Oil runs off a vertical, lubricated rack on a loader's ram and would stain the boards below. This part catches it.

- Datum: the ram's flat side face and that face's vertical centre line; heights from the floor with the ram at its rest height.
- The rack's section is 29 x 29 mm, centred 74 mm behind the centre line and 24 mm out from the face. It ends at 1,880 mm, well above the part.
- The ram has two M6 threads in a 6 mm wall, 44 mm behind the centre line, at 1,550 and 1,580 mm.
- The rack's welded pad lies 30 to 60 mm behind the centre line and up to 28 mm out from the face, with a ledge on to 65 mm that is only 10 mm out, and ends above at 1,600 mm; a flange lies below at 1,470 mm; a rib starts 30 mm behind the centre line.
- Hold at least 20 ml.
- The ram accelerates sideways at 3 m/s², and the oil must stay in.
- 60 needed each year.

A folded or welded cup has seams that must be oil-tight. At 60 a year it is simpler to drill a well in a solid block, so I saw one from 6061 aluminium bar, 60 x 60 x 45 mm. Aluminium drills quickly and adds little to the moving mass.

The top has a milled recess of 56 x 41 mm, 5 mm deep, inside a 2 mm rim. From its floor the well goes down, 25 mm across and 40 mm deep, plus the drill's point, and holds about 21 ml. It lies under the middle of the rack. A narrow, deep well also keeps the oil in: at 3 m/s² the surface rises only 12.5 x 3/9.81 = 4 mm at the wall. With 20 ml in the well, up to 1 ml laps over into the recess and stands about 3 mm high against the 5 mm rim.

Two M6 screws pass through the block's full 45 mm beside the well, with 14 mm of metal between them and the bore. The drill's point leaves about 7 mm of floor. The top stays 5 mm below the pad.

A well in a flat top would miss part of the oil. Even with its mouth countersunk to 32 mm, the corners of the rack's section would lie about 5 mm outside it, and oil that runs down the pad would land on the flat. Hence the recess.

The recess alone isn't enough. A drop falls 285 mm from the rack's end, and at 3 m/s² the ram moves 3 x 285/9.81 = 87 mm aside meanwhile. So I ask the ram's designer for a 29 x 29 mm aluminium bar of about 0.6 kg, in line with the rack and against the same ledge, from the rack's end down to 1,597 mm. Two sunk M8 x 35 screws hold it, like the rack's, and the pad needs two more M8 threads for them, at 1,660 and 1,840 mm.

- The ram's lower stop is welded across the pad's front from 1,735 to 1,795 mm, and would carry oil out to 73 mm from the face. A groove 5 x 5 mm down the bar's inner side, just in front of the pad, leads the oil past it.
- The bar's foot is sawn at 45°, lowest at the pad. It ends 3 mm below the pad, so that the oil doesn't creep along the pad's underside, which reaches 4 mm beyond the recess. It also stays 2 mm above the cup, which can still be drawn out sideways.
- From the foot a drop falls 7 mm to the recess's floor and strays 3 x 7/9.81 = 2 mm; the nearest wall is 4 mm away.

Until that bar is on the ram, the cup misses much of the oil.

The model in CadQuery:

```python
"""Drip cup."""

import cadquery as cq

DRIP_SIZE = (60, 60, 45)
DRIP_SCREWS = (18, 30)
DRIP_WELL = (-12, 24, 25, 45)
DRIP_RECESS, DRIP_RECESS_R = (56, 41, 5), 5  # milled into the top, round the well's mouth
CLEARANCE = {4: 4.5, 5: 5.5, 6: 6.6, 8: 9, 10: 11, 12: 13.5, 16: 17.5}
DRILL_POINT = 0.3


def make_drip_cup():
    """Keeps the oil that runs off the rack away from the boards.

    The origin lies on the ram's face, 62 mm behind its centre line and 1,565 mm over the floor; x is forward, y up and z out from the face.
    """
    width, height, thickness = DRIP_SIZE
    screw_x, screw_spread = DRIP_SCREWS
    well_x, well_z, well_d, well_depth = DRIP_WELL

    cup = (
        cq.Workplane("XY")
        .box(width, height, thickness, centered=(True, True, False))
        .faces(">Z")
        .workplane(origin=(0, 0, thickness))
        .pushPoints([(screw_x, -screw_spread / 2), (screw_x, screw_spread / 2)])
        .hole(CLEARANCE[6])
    )
    well = (
        cq.Workplane("XY", origin=(well_x, height / 2, well_z))
        .polyline([
            (0, 0),
            (well_d / 2, 0),
            (well_d / 2, -well_depth),
            (0, -well_depth - DRILL_POINT * well_d),
        ])
        .close()
        .revolve(360, (0, 0), (0, 1))
    )
    recess = (
        cq.Workplane("XZ", origin=(0, height / 2, thickness / 2))  # the top face
        .rect(*DRIP_RECESS[:2])
        .extrude(DRIP_RECESS[2])
        .edges("|Y")
        .fillet(DRIP_RECESS_R)
    )
    return cup.cut(well).cut(recess)


result = make_drip_cup()
```
